A floor-standing machine is steadied by a handle on its column cover, and this part backs the cover so that the thin sheet isn't dented. The cover is a channel of 1.2 mm stainless sheet, flat inside over a width of 65 mm. Taking the handle's middle as datum, its two M4 threads lie 72.5 mm above and below, on the middle of that flat, and are reached from inside; outside, each handle end stands on a 15 mm ferrule. A cap closes the channel 87 mm above the datum, and a column stands 5.8 mm behind the sheet. The handle takes 200 N in any direction, 46 mm out from the sheet. We need 300 a year, for indoor cleanroom use.

A sideways pull is the worst case: 200 N at 46 mm is 9.2 N m. Left to the ferrules, that moment would press on the sheet only 7.5 mm from the screws, with about 1,200 N. A plate 64 mm wide takes it out to 32 mm, where the force is about 290 N and the channel's bends stiffen the sheet.

So the plate nearly fills the 65 mm flat. It is 168 mm long, which covers both screws and ends 3 mm under the cap. At 3 mm thick it is far stiffer than the cover and leaves 2.8 mm to the column.

I cut it by laser from 304, the cover's own metal, so the two don't corrode each other. Two 4.5 mm holes pass the M4 screws. The corners have a 3 mm radius, and tumbling takes off the burr.

The model, in CadQuery:

```python
"""Right handle plate. The origin lies on the floor, with z up and y to the rear: the handle's middle is at x = 268, z = 1610,
and the cover's outer face at y = 30."""

import cadquery as cq

STAINLESS = 1.2  # sheet of the covers and the front panel
CLEAR = {1.6: 1.8, 3: 3.4, 4: 4.5, 5: 5.5, 6: 6.6}
COLUMN_Y = (30, 204)
HANDLE_X, HANDLE_Z, HANDLE_SPAN = 268, 1610, 145
HANDLE_PLATE_W, HANDLE_PLATE_L, HANDLE_PLATE_T = 64, 168, 3  # behind the right cover


def make_right_handle_plate():
    """Spreads a handle's pull over the width of its cover."""
    front = COLUMN_Y[0] + STAINLESS
    return (
        cq.Workplane("XZ", origin=(HANDLE_X, front, HANDLE_Z))
        .rect(HANDLE_PLATE_W, HANDLE_PLATE_L)
        .extrude(-HANDLE_PLATE_T)
        .edges("|Y")
        .fillet(3)
        .pushPoints([(0, -HANDLE_SPAN / 2), (0, HANDLE_SPAN / 2)])
        .hole(CLEAR[4])
    )


result = make_right_handle_plate()
```
